Forty of these a year are needed to hold the motor of a belt-driven lathe head. Datum: x = 0 at the motor's mounting face, with the motor on the +x side; y = 0 at the bed's middle slot; z = 0 on the bed's top.

- Motor: 50 across, 0.31 kg, axis along x at y = -6, z = 33.7. Its face has four M3 holes on a 30 circle. The two level ones are for mounting; the upper and lower ones carry hexagon standoffs, 5.5 across flats, pointing to -x.
- The motor must shift 1.5 down to tension the belt and 5 up to slacken it. It must lift out upward with shaft, pulley and standoffs fitted.
- The belt pulls up with 25 N at x = -15.5.
- Bed slots for M3 nuts run along x at y = 0 and -30.
- An M4 clip for the motor's lead sits at y = 11, z = 68.
- Room ends at y = 18.6.

The motor needs a flat face square to the bed and a way out at the top. An angle bent from one sheet gives both, so I laser-cut it in 3.04 mm 5052-H32, which takes the 4 mm inside bend well, and anodise it.

The upright side is a fork. Its 10 mm gap, centred on the motor's axis, passes the shaft and the standoffs. It goes down to z = 12.2, so the lower standoff clears at the lowest setting. Two upright slots, 3.4 wide with 6.5 between end centres, give the 1.5 down and 5 up. The front prong is 50 high; the back one rises to 75 to take the clip's screw.

The foot runs 26 mm under the motor, with holes over both bed slots.

Belt and motor weight bend the prongs with 25 x 15.5 + 3 x 24 = 460 N mm. Across 37 mm of sheet beside the slots that is about 8 MPa, far below yield.

The model, in FreeCAD:

```python
"""Motor bracket. An angle: the motor's face lies at x = 0, the foot runs under the motor."""

import math
import FreeCAD as App
import Part
from FreeCAD import Vector

SLOT_PITCH = 30
M3_CLEAR = 3.4
M4_CLEAR = 4.4
CENTRE_H = 150
BELT_PITCH = 2
SMALL_TEETH, LARGE_TEETH, DRIVE_BELT_TEETH = 20, 80, 168


def pitch_radius(teeth):
    return teeth * BELT_PITCH / (2 * math.pi)


def centre_distance(teeth_1, teeth_2, belt_teeth):
    free, step = (belt_teeth - (teeth_1 + teeth_2) / 2) * BELT_PITCH, pitch_radius(teeth_2) - pitch_radius(teeth_1)
    return (free + math.sqrt(free**2 - 8 * step**2)) / 4


MOTOR_Y = -6
MOTOR_PCD = 30
DRIVE_C = centre_distance(SMALL_TEETH, LARGE_TEETH, DRIVE_BELT_TEETH)
MOTOR_H = CENTRE_H - math.sqrt(DRIVE_C**2 - MOTOR_Y**2)
BRACKET_T, BRACKET_R, BRACKET_FOOT = 3.04, 4, 26
BRACKET_Y, BRACKET_H, BRACKET_CORNER = (-37, 17), (50, 75), 4  # a fork, from which the motor lifts out; the back prong is the taller
BRACKET_HOLE_X, FORK_W, BRACKET_ADJUST = 19, 10, (-1.5, 5)  # the motor goes down to tension the belt, and up to pass it over the flange
FORK_H = MOTOR_H - MOTOR_PCD / 2 + BRACKET_ADJUST[0] - FORK_W / 2
MOTOR_CLIP_AT = (11, 68)  # y and height of the screw
X, Y, Z = Vector(1, 0, 0), Vector(0, 1, 0), Vector(0, 0, 1)


def outline(origin, u_axis, v_axis, *corners):
    """A closed, right-angled outline through (u, v) or (u, v, corner radius)."""
    points = [origin + u_axis * c[0] + v_axis * c[1] for c in corners]
    edges, starts, ends = [], [], []
    for i, corner in enumerate(corners):
        point = points[i]
        radius = corner[2] if len(corner) == 3 else 0
        back = (points[i - 1] - point).normalize()
        ahead = (points[(i + 1) % len(points)] - point).normalize()
        start, end = point + back * radius, point + ahead * radius
        if ends:
            edges.append(Part.LineSegment(ends[-1], start).toShape())
        if radius:
            middle = point + (back + ahead) * (radius * (1 - math.sqrt(0.5)))
            edges.append(Part.Arc(start, middle, end).toShape())
        starts.append(start)
        ends.append(end)
    edges.append(Part.LineSegment(ends[-1], starts[0]).toShape())
    return Part.Face(Part.Wire(edges))


def fork_corners():
    """(y, height, radius) round the bracket's prongs, from front to back."""
    (y0, y1), (low, high), near, far = BRACKET_Y, BRACKET_H, MOTOR_Y - FORK_W / 2, MOTOR_Y + FORK_W / 2
    return [(y, h, BRACKET_CORNER) for y, h in ((y0, low), (near, low), (near, FORK_H), (far, FORK_H), (far, high), (y1, high))]


t, r, (y0, y1), (down, up) = BRACKET_T, BRACKET_R, BRACKET_Y, BRACKET_ADJUST
section = outline(Vector(0, y0, 0), X, Z, (-t, 0, r + t), (BRACKET_FOOT, 0), (BRACKET_FOOT, t), (0, t, r), (0, r + t + 1), (-t, r + t + 1))
fork = outline(Vector(-t, 0, 0), Y, Z, (y0, r + t + 1), *fork_corners(), (y1, r + t + 1))

angle = section.extrude(Vector(0, y1 - y0, 0))
foot_corners = [e for e in angle.Edges if e.CenterOfMass.x > BRACKET_FOOT - 0.01 and abs(e.Length - t) < 0.01]
angle = angle.makeFillet(BRACKET_CORNER, foot_corners)
bracket = angle.fuse(fork.extrude(Vector(t, 0, 0))).removeSplitter()

holes = []
for y in (MOTOR_Y - MOTOR_PCD / 2, MOTOR_Y + MOTOR_PCD / 2):
    low, high = MOTOR_H + down, MOTOR_H + up
    slot = Part.makeBox(t, M3_CLEAR, high - low, Vector(-t, y - M3_CLEAR / 2, low))
    ends = [Part.makeCylinder(M3_CLEAR / 2, t, Vector(-t, y, z), X) for z in (low, high)]
    holes.append(slot.multiFuse(ends).removeSplitter())
holes.append(Part.makeCylinder(M4_CLEAR / 2, t, Vector(-t, *MOTOR_CLIP_AT), X))
for y in (-SLOT_PITCH, 0):
    holes.append(Part.makeCylinder(M3_CLEAR / 2, t, Vector(BRACKET_HOLE_X, y, 0)))

result = bracket.cut(holes).removeSplitter()
Part.show(result)
```
